There is an opening in the back of a robot's painted plastic skirt, through which staff reach the electronics. Please design its cover. Datum is the middle of the opening, on the outer surface.

- The opening is 204 mm wide and 164 mm high, with corners of 40 mm radius, in a 3 mm wall.
- M4 threaded inserts are in the wall at ±102 mm across and ±82 mm up and down.
- The wall leans inward by about 12 degrees as it rises. It also curves: at ±102 mm across it has fallen back about 7 mm.
- A switch of 14.5 mm radius sits 136 mm below the middle and 60 mm to one side.

It carries no load but is taken off often, and it should match the skirt in look. Indoor use, 300 a year.

The cover has to lie close on a curved wall. A flat sheet would stand off 6 to 8 mm at the screws, so it is vacuum formed from 3 mm ABS to the wall's own curve, with 0.12 mm left for paint. It is then routed to its outline, drilled and painted like the skirt.

It is 232 × 192 mm and laps over the opening by 14 mm at the sides and about 12 mm at top and bottom. A lap hides small errors in the routed edge, where a flush lid would show an uneven gap. The lower edge stays well above the switch.

The screw positions lie in the corners left by the opening's 40 mm radius, so they need no wider border. The cover's own corners have a 28 mm radius, which leaves the screw centres 5 to 8 mm from the edge. The 4.5 mm holes give the M4 screws room to find their inserts.

The part in build123d (millimetres):

```python
"""Skirt hatch. About the middle of its opening, z outward."""

import functools
import math
from build123d import *

Y = Vector(0, 1, 0)
Z = Vector(0, 0, 1)
REAR = 1
CLEAR = {3: 3.4, 4: 4.5, 5: 5.5, 6: 6.6, 8: 9, 10: 10.5}  # clearance holes
WALL = 3
TOP_COAT = 0.12
DRAFT, DRAFT_DEPTH = 3, 60  # degrees, and how far from the seam: the skirt's front and rear halves lean in there, to leave their forming tools
WAIST_Z = 915
CONE_Z, CONE_HALF, CONE_DEPTH, CONE_SLOPE, FULLNESS = 70, 286, 269, 0.165, 3.2
HEM_ROWS = [(-15, 45), (10, 22), (30, 3), (45, -4)]  # z, how far the hem is tucked in
CONE_ROWS = [70, 110, 180, 280, 400, 550, 700, 800, 865]
WAIST_ROWS = [(893, 147, 130), (915, 145, 128), (937, 147, 130)]  # z, half width, depth
BACK_IN, BACK_IN_Z = 30, 280  # the back is flatter than the front from there up
SKIRT_HATCH = (204, 164, 40, 540)
HATCH_LAP = 14
HATCH_R = 28


def corners(size, at=(0, 0)):
    return [(at[0] + s * size[0] / 2, at[1] + v * size[1] / 2) for s in (1, -1) for v in (1, -1)]


def grown(outline, by):
    return outline[0] + 2 * by, outline[1] + 2 * by, outline[2] + by


def smooth(points, steps):
    """Points on the cubic spline that a control polygon guides."""
    out = []
    for k in range((len(points) - 3) * steps + 1):
        i = min(k // steps, len(points) - 4)
        t = k / steps - i
        shares = ((1 - t) ** 3, 3 * t**3 - 6 * t * t + 4, -3 * t**3 + 3 * t * t + 3 * t + 1, t**3)
        out.append(tuple(sum(s * p[c] for s, p in zip(shares, points[i:i + 4])) / 6 for c in range(3)))
    return out


def tangent(line, k):
    a, b = line[max(k, 1)] - line[max(k, 1) - 1], line[min(k + 1, len(line) - 1)] - line[min(k + 1, len(line) - 1) - 1]
    return a * (b.length / a.length) + b * (a.length / b.length)


def surface(net, depth, steps):
    """Rows of points that lie at a depth under the surface which a control net guides."""
    columns = [[Vector(p) for p in smooth(column, steps)] for column in zip(*(smooth(row, steps) for row in net))]
    return [[p + tangent(columns[j], i).cross(tangent(row, j)).normalized() * depth for j, p in enumerate(row)] for i, row in enumerate(zip(*columns))]


def layer(net, near, far, ends, steps=3):
    """The wall between two depths under a surface, lofted; its first and last sections are square to ends."""
    sections, rows = [], list(zip(surface(net, near, steps), surface(net, far, steps)))
    for i, pair in enumerate(rows):
        if (square := {0: ends[0], len(rows) - 1: ends[1]}.get(i)) is not None:
            pair = [[p - square * (p - pair[0][0]).dot(square) for p in row] for row in pair]
        outer, inner = (Edge.make_spline(row, parameters=list(range(len(row)))) for row in pair)
        sections.append(Wire([outer, Edge.make_line(pair[0][-1], pair[1][-1]), inner, Edge.make_line(pair[1][0], pair[0][0])]))
    return Solid.make_loft(sections)


def on_skin(skin, start, way):
    """The place where a ray first meets a wall, with z out of the wall."""
    point, normal = min(skin.find_intersection_points(Axis(start, way)), key=lambda hit: (hit[0] - Vector(start) - Vector(way)).length + 1e4 * ((hit[0] - Vector(start)).dot(Vector(way)) < 0))
    return Location(Plane(point, x_dir=Z.cross(normal), z_dir=normal))


def across(half, side):
    """A row from seam to seam, out of its half (x, depth, z)."""
    row = [(-x, side * d, z) for x, d, z in half[:0:-1]] + [(x, side * d, z) for x, d, z in half]
    return row[::-side]


def oval(z, half, depth, side):
    """A rounded square that leans in from the seam by the draft."""
    depth -= (side == REAR) * BACK_IN * min(max(z - BACK_IN_Z, 0) / (WAIST_ROWS[0][0] - BACK_IN_Z), 1)
    turns = [math.radians(a) for a in (0, 12, 22, 31, 39, 47, 55, 63, 71, 80, 90)]
    reach = [(math.sin(t) ** FULLNESS + math.cos(t) ** FULLNESS) ** (-1 / FULLNESS) for t in turns]
    points = [(half * r * math.sin(t), depth * r * math.cos(t)) for r, t in zip(reach, turns)] + [(half, -20), (half, -40)]
    return across([(x - math.tan(math.radians(DRAFT)) * min(d, DRAFT_DEPTH) * x / half, d, z) for x, d in points], side)


def cone(z, side, tuck=0):
    narrower = tuck + CONE_SLOPE * max(z - CONE_Z, 0)
    return oval(z, CONE_HALF - narrower, CONE_DEPTH - narrower, side)


def skirt_net(side):
    above = (2 * WAIST_ROWS[2][0] - WAIST_Z, *WAIST_ROWS[2][1:])
    return [cone(z, side, tuck) for z, tuck in HEM_ROWS] + [cone(z, side) for z in CONE_ROWS] + [oval(*row, side) for row in (*WAIST_ROWS, above)]


@functools.cache
def skirt_skin(side, near=0, far=WALL):
    return layer(skirt_net(side), near, far, (Z, Z), steps=2)


def on_back(skin, at):
    return on_skin(skin(REAR), (at[0], 400, at[1]), -Y)


@functools.cache
def hatch_screws(skin, hatch):
    return [on_back(skin, at) for at in corners(hatch, (0, hatch[3]))]


def hatch_outline(hatch):
    return *grown(hatch, HATCH_LAP)[:2], HATCH_R


def hatch_place(skin, hatch):
    return on_back(skin, (0, hatch[3]))


@functools.cache
def hatch_skin(skin, hatch):
    return hatch_place(skin, hatch).inverse() * skin(REAR, -WALL - TOP_COAT, -TOP_COAT)


def hatch_holes(skin, hatch):
    return [hatch_place(skin, hatch).inverse() * place * Pos(0, 0, WALL + TOP_COAT) for place in hatch_screws(skin, hatch)]


skin = skirt_skin
hatch = SKIRT_HATCH

with BuildPart() as lid:
    with BuildSketch():
        RectangleRounded(*hatch_outline(hatch))
    extrude(amount=40, both=True)
    add(hatch_skin(skin, hatch), mode=Mode.INTERSECT)
    with Locations(*hatch_holes(skin, hatch)):
        Cylinder(CLEAR[4] / 2, 20, mode=Mode.SUBTRACT)

result = lid.part
```
